In a 15-contact power inlet, contacts 10, 11 and 12 all return current to the supply through one 18 AWG wire, 2.0 mm over its insulation. One part is to make that connection. Positions count from the inlet's mating end.
- The contacts lie flush in an insulator's face, in grooves 0.4 mm deep and 0.88 wide at 1.27 mm pitch.
- The grooves narrow to 0.56 mm at their blind ends: 0.5 mm from the mating end for contacts 10 and 12, which must make first, and 1.0 mm for contact 11.
- The insulator ends at 8.6 mm, and the part is pressed in from there.
- Similar parts sit 3.81 mm away on both sides, at other voltages. Keep at least 0.3 mm between them.
- A cover moulded over the rear ends at 17 mm and must also grip the wire.
- Current: 1.5 A a contact, 4.5 A in all.
- Quantity: 100,000 a year.

One flat stamping does the job: three blades on a bridge, with a single tab for the wire. That replaces three loose blades and two extra solder joints. I use 0.4 mm brass, C260, gold-plated where it mates, from a progressive die with no bends.

The blades are 0.84 mm wide. At 1.5 A each carries 4.5 A/mm², and the 2.5 mm tab carries the same density at 4.5 A. The outer blades reach 0.5 mm further forward than the middle one, so they make first. Each ends in a toe 0.6 mm wide that is pressed into the groove's narrow end, and a barb on each edge, 0.06 mm proud, holds it further back.

The bridge stops against the insulator's rear face and sets the depth. It is 3.38 mm wide, leaving 0.43 mm to the next part's bridge. The barbs come closer: each blade is 0.96 mm wide there, which at 1.27 mm pitch leaves 0.31 mm to the next part, just over the 0.3 mm asked. The tab ends at 13 mm, so the cover has 4 mm behind it to grip the wire.

The model, in OpenSCAD:

```openscad
// Return comb.

$fn = 96;

WIDE_PITCH = 1.27;
BACK_END = 8.6;
// the blades lie flush with the insulator's face
BLADE_W = 0.84;
BLADE_T = 0.4;
LONG_Y = 0.5;
SHORT_Y = 1;
// each blade's toe is pressed into the narrow end of its groove
TOE_W = 0.6;
TOE_L = 0.5;
BLADE_BARB = 0.06;
BLADE_BARB_Y = 7.4;
BRIDGE_L = 1.2;
TAB_W = 2.5;
TAB_END = 13;
LONG_BLADES = [3, 4, 5, 6, 7, 10, 12, 13];  // these make first
BLADE_TIPS = [for (n = [1:15]) search(n, LONG_BLADES) != [] ? LONG_Y : SHORT_Y];

// Bridge and solder tab, with their corners rounded.
module back() {
    r = BLADE_T / 2;
    bridge_w = 2 * WIDE_PITCH + BLADE_W;
    offset(r = r) offset(delta = -r)
        offset(r = -r) offset(delta = r)
            union() {
                translate([-bridge_w / 2, BACK_END])
                    square([bridge_w, BRIDGE_L]);
                translate([-TAB_W / 2, BACK_END])
                    square([TAB_W, TAB_END - BACK_END]);
            }
}

// One blade; its root runs halfway into the bridge and keeps the bridge's front corners square.
module blade(tip) {
    edge = [
        [TOE_W / 2 - 0.1, tip],
        [TOE_W / 2, tip + 0.1],
        [TOE_W / 2, tip + TOE_L],
        [BLADE_W / 2, tip + TOE_L + 0.2],
        [BLADE_W / 2, BLADE_BARB_Y - 0.6],
        [BLADE_W / 2 + BLADE_BARB, BLADE_BARB_Y],
        [BLADE_W / 2, BLADE_BARB_Y + 0.1],
        [BLADE_W / 2, BACK_END + BRIDGE_L / 2]
    ];
    polygon(concat(edge, [for (i = [len(edge) - 1:-1:0]) [-edge[i][0], edge[i][1]]]));
}

// Three blades on a bridge, with one solder tab: the comb of that place in the row of five.
module comb(number) {
    linear_extrude(height = BLADE_T, center = true)
        union() {
            back();
            for (i = [-1:1])
                translate([i * WIDE_PITCH, 0])
                    blade(BLADE_TIPS[3 * number + i + 1]);
        }
}

comb(3);
```
